On each side of a ball screw's bearing pair, a ring passes the clamp force along the journal and gives a rubber lip seal something to run on. One design serves both places, so 6,000 a year are needed. Distances in mm start at the bearing's inner ring.

- Journal: 20 h6.
- Inner ring: bore 20 with a 0.6 corner, 27 outside.
- At 8: the screw's shoulder on one side, the lock nut's flat face on the other.
- Seal lips: made for a 25 shaft, touching between 1.9 and 6.5. The ring is pushed into a seal already fitted, either end first.
- Load: 12.5 kN of clamp plus up to 7.5 kN of thrust.
- Speed: 3,000 rpm, in grease, with coolant mist and fine chips outside.
- The end faces must not tilt the bearing.

A lip rubbing at 3.9 m/s with chips about needs a hard, smooth track. The ring is therefore turned from C45 tube, hardened, ground on track, bore and ends, and blackened.

Bore, outside and length follow from the neighbours: 20, 25 and 8. What remains is the edges. Outside, each end has a chamfer 0.5 long at 30° to the axis, which opens the lip gently. It leaves a track from 0.5 to 7.5, so every lip runs at least 1 mm from its ends. The bore has 0.3 chamfers to start it on the journal.

Both ends are alike, so the ring cannot go in the wrong way round.

The contact with the inner ring runs from 21.2 to 24.4 in diameter, 115 mm². Even with all the thrust added to the clamp, the pressure is 20,000 / 115 = 174 MPa, low for hardened steel. The ends are ground parallel within 0.003 to keep the bearing square.

The model, in CadQuery:

```python
"""Collar."""

from math import radians, tan
import cadquery as cq

JOURNAL = 20
COLLAR_OD, COLLAR_LENGTH = 25, 8  # the seal track
COLLAR_LEAD_IN = 0.5  # at both ends; a collar enters its seal from the air side
MOUTH = 0.3  # chamfer at close fits
LEAD_ANGLE = 30
LEAD_SLOPE = tan(radians(LEAD_ANGLE))

end_radius = COLLAR_OD / 2 - COLLAR_LEAD_IN * LEAD_SLOPE

result = (
    cq.Workplane("XZ")
    .polyline([
        (0, 0),
        (end_radius, 0),
        (COLLAR_OD / 2, COLLAR_LEAD_IN),
        (COLLAR_OD / 2, COLLAR_LENGTH - COLLAR_LEAD_IN),
        (end_radius, COLLAR_LENGTH),
        (0, COLLAR_LENGTH),
    ])
    .close()
    .revolve(360, (0, 0, 0), (0, 1, 0))
    .faces(">Z")
    .workplane()
    .hole(JOURNAL)
    .edges(cq.selectors.RadiusNthSelector(0))
    .chamfer(MOUTH)
)
```
